This plate carries the hydraulic motor that drives one rubber track, and joins it to the track's frame. Datum: the motor's axis, x forward, z up.

- Motor: pilot 140 mm, flange 212 mm across and 14 thick, six M10 × 25 screws on a 190 mm circle, the first 30° above forward.
- Frame: a flat steel wall in the plane of the motor's seat, from x = 157 forward, z = -102 to 60.
- Two stays, 12.7 mm thick, meet the other face at x = -95 and 125, z = -21 to 29.
- The track runs round it, with its inside 114 mm from the axis.
- Loads: 700 N·m from the motor, and 5.9 kN of weight on the sprocket.
- Mud and rubble. 200 a year.

The track's 114 mm leaves little round the motor, so the rear of the plate is an arc of 108 mm radius: it backs the whole 212 mm flange and clears the track by 6. Forward it runs on to x = 235, which laps the frame's wall by 78 mm for welding.

S355, 12.7 mm thick, is laser-cut, then drilled and tapped. The thickness comes from the screws: 25 less the 14 mm flange leaves 11 mm of thread, and it doesn't come out behind. Bending is small. 5.9 kN at 157 mm from the frame's edge is 0.93 kN·m, and the motor's 700 N·m can add to it. That makes 1.63 kN·m, on a section about 135 mm deep: 42 MPa.

The pilot hole is 140.3 mm, so the motor is centred by its spigot and the screws only clamp. The two stays take the twist that a sprocket standing off the plate would put into it.

The part in OpenSCAD (millimetres):

```openscad
// Drive plate, drawn lying flat: x is forward, y is the brief's z (up), and z runs through the thickness.

$fn = 360;

T13 = 12.7;
WELD_FIT = 0.3;  // a spigot in its laser-cut hole
DRIVE_PCD = 190;
DRIVE_PILOT = 140;
DRIVE_SCREWS = 6;
DRIVE_HOLES_START = 30;

LUG_RADIUS = 108;
BOTTOM_CORNER = [235, -88];
TOP_CORNER = [235, 40];
INNER_CORNER = [150, 40];
CORNER_RADIUS = 10;
INNER_RADIUS = 30;
eps = 0.1;

// The lug and the corners, joined by tangent lines.
module sharp_outline() {
    hull() {
        circle(LUG_RADIUS);
        polygon([[0, 0], BOTTOM_CORNER, INNER_CORNER]);
    }
    polygon([[0, 0], BOTTOM_CORNER, TOP_CORNER, INNER_CORNER]);
}

module outline() {
    // outer corners
    offset(r = CORNER_RADIUS) offset(delta = -CORNER_RADIUS)
        // inner corner
        offset(r = -INNER_RADIUS) offset(delta = INNER_RADIUS)
            sharp_outline();
}

module bolt_circle(pcd, count, start = 0) {
    for (k = [0 : count - 1])
        rotate([0, 0, start + 360 * k / count])
            translate([pcd / 2, 0, 0])
                children();
}

// Holes right through the plate.
module hole(d) {
    translate([0, 0, -eps])
        cylinder(d = d, h = T13 + 2 * eps);
}

difference() {
    linear_extrude(height = T13) outline();
    hole(DRIVE_PILOT + WELD_FIT);
    bolt_circle(DRIVE_PCD, DRIVE_SCREWS, DRIVE_HOLES_START) hole(10);
}
```
